Pellets of 4 mm leave a spinning disc, 84 mm across, at about 11 m/s, through a window in a round can of 108 mm. The window is open from 62° to 176° (from dead aft towards starboard) and from 10 to 30 mm above the can's foot. Fingers must not reach the vanes: ISO 13857 asks for 120 mm behind a slot of up to 20 mm. Design the guard, which should also keep rain out of the can. It is held by two 2.9 mm screws through the can's wall, at 80° and 158°, 42 mm up. A post stands 89 mm aft of the axis and up to 84 mm to starboard, and neither guard nor pellets may strike it. Yearly need: 25.

The standard sets the form: a flat chute with a 19 mm slot, its floor level with the window's foot and its roof 1 mm below the window's top. Its mouth lies on a 163 mm radius about the disc's axis, so every point of it is 163 − 42 = 121 mm from the vanes. Sintering holds only about ±0.3 mm on the slot and ±0.5 mm on the radius. A slot as high as the window, with its mouth at 162 mm, would stand right on both limits, and one of 20.3 mm falls in the standard's next row, which asks for 850 mm. With the millimetre to spare on each, the worst hood still has a 19.3 mm slot, 120.5 mm from the vanes.

The side walls start at the window's edges and run out at 55° and 135°. The first of them passes clear of the post. A short rib, from 90 mm radius almost to the mouth, ties roof to floor where the chute is wide. The roof keeps rain off the window.

Above the window a curved band lies against the can, up to 48 mm, and takes the two screws in 3.4 mm holes.

Curved band, flat duct and rib in one piece would need a costly mould. At 25 a year it is sintered in PA12, tough enough for pellets, with 2.5 mm walls. It is built standing on its side.

The part in build123d (millimetres):

```python
"""Spreader hood. A flat chute that keeps fingers from the vanes and rain from the can."""

import math
from build123d import *

AFT = (1, 0, 0)
STARBOARD = (0, 1, 0)
UP = (0, 0, 1)
CUT = Mode.SUBTRACT


def sin(angle):
    return math.sin(math.radians(angle))


def cos(angle):
    return math.cos(math.radians(angle))


def polar(radius, angle, centre=(0, 0)):
    return centre[0] + radius * cos(angle), centre[1] + radius * sin(angle)


CLEAR = {3: 3.4, 4: 4.5, 5: 5.5, 6: 6.6, 8: 9}  # ISO 273, medium
LEAD_IN = 0.5
CAN_D = 108
WINDOW = (62, 176)
WINDOW_H = 20
FLOOR_T = 10
HOOD_R, HOOD_WALL, HOOD_SIDES, HOOD_RIB = 163, 2.5, (55, 135), (100, 90)  # ISO 13857: a slot of up to 20, 120 from the vanes
HOOD_SLOT = WINDOW_H - 1  # slot and mouth each keep 1 in hand for sintering
HOOD_BAND_TOP, HOOD_SCREW_Z, HOOD_SCREWS = 48, 42, (80, 158)


def at(origin, z=UP, x=None):
    """A place whose z points the given way."""
    return Plane(origin, x_dir=x or (AFT if abs(z[0]) < 1e-9 else STARBOARD if abs(z[1]) < 1e-9 else UP), z_dir=z).location


def boss(d, length, origin=(0, 0, 0), way=UP, mode=Mode.ADD):
    with Locations(at(origin, way)):
        Cylinder(d / 2, length, align=(Align.CENTER, Align.CENTER, Align.MIN), mode=mode)


def polygon(plane, *points):
    with BuildSketch(plane) as outline:
        with BuildLine():
            Polyline(*points, close=True)
        make_face()
    return outline.sketch


def turned(*points):
    """Half the section of a round piece, from (diameter, z); a third number is a chamfer at that corner."""
    spots, out = [Vector(p[0] / 2, p[1]) for p in points], []
    for k, p in enumerate(points):
        near = (spots[k - 1], spots[(k + 1) % len(spots)])
        out += [spots[k] + (n - spots[k]).normalized() * p[2] for n in near] if len(p) > 2 else [spots[k]]
    return polygon(Plane.XZ, *out)


def ring(bore, outside, z0, z1, edge=LEAD_IN):
    return turned(*((d, z, edge) if edge else (d, z) for d, z in ((bore, z0), (outside, z0), (outside, z1), (bore, z1))))


def hood_plan(grow):
    """The fan's way out of the window, or with its side walls."""
    edges = [polar(grow, side + turn, polar(CAN_D / 2, a)) for a, side, turn in zip(WINDOW, HOOD_SIDES, (-90, 90))]
    tips = [polar(2 * HOOD_R, side, edge) for side, edge in zip(HOOD_SIDES, edges)]
    roots = [polar(-2 * HOOD_WALL, side, edge) for side, edge in zip(HOOD_SIDES, edges)]
    with BuildSketch() as plan:
        Polygon(roots[0], *tips, roots[1], align=None)
        Circle(HOOD_R, mode=Mode.INTERSECT)
        Circle(CAN_D / 2, mode=CUT)
    return plan.sketch


t, (rib_angle, rib_start) = HOOD_WALL, HOOD_RIB
with BuildPart() as hood:
    extrude(Pos(0, 0, FLOOR_T - t) * hood_plan(t), HOOD_SLOT + 2 * t, dir=UP)
    extrude(Pos(0, 0, FLOOR_T) * hood_plan(0), HOOD_SLOT, dir=UP, mode=CUT)
    with BuildSketch(Plane.XY.offset(FLOOR_T)):
        with PolarLocations((rib_start + HOOD_R - t) / 2, 1, rib_angle):
            SlotOverall(HOOD_R - t - rib_start, t)
    extrude(amount=HOOD_SLOT)
    revolve(ring(CAN_D, CAN_D + 2 * t, FLOOR_T + HOOD_SLOT, HOOD_BAND_TOP, 0).rotate(Axis.Z, WINDOW[0]), Axis.Z, WINDOW[1] - WINDOW[0])
    for a in HOOD_SCREWS:
        boss(CLEAR[3], 2 * t, (*polar(CAN_D / 2 + t, a), HOOD_SCREW_Z), (*polar(-1, a), 0), CUT)

result = hood.part
```
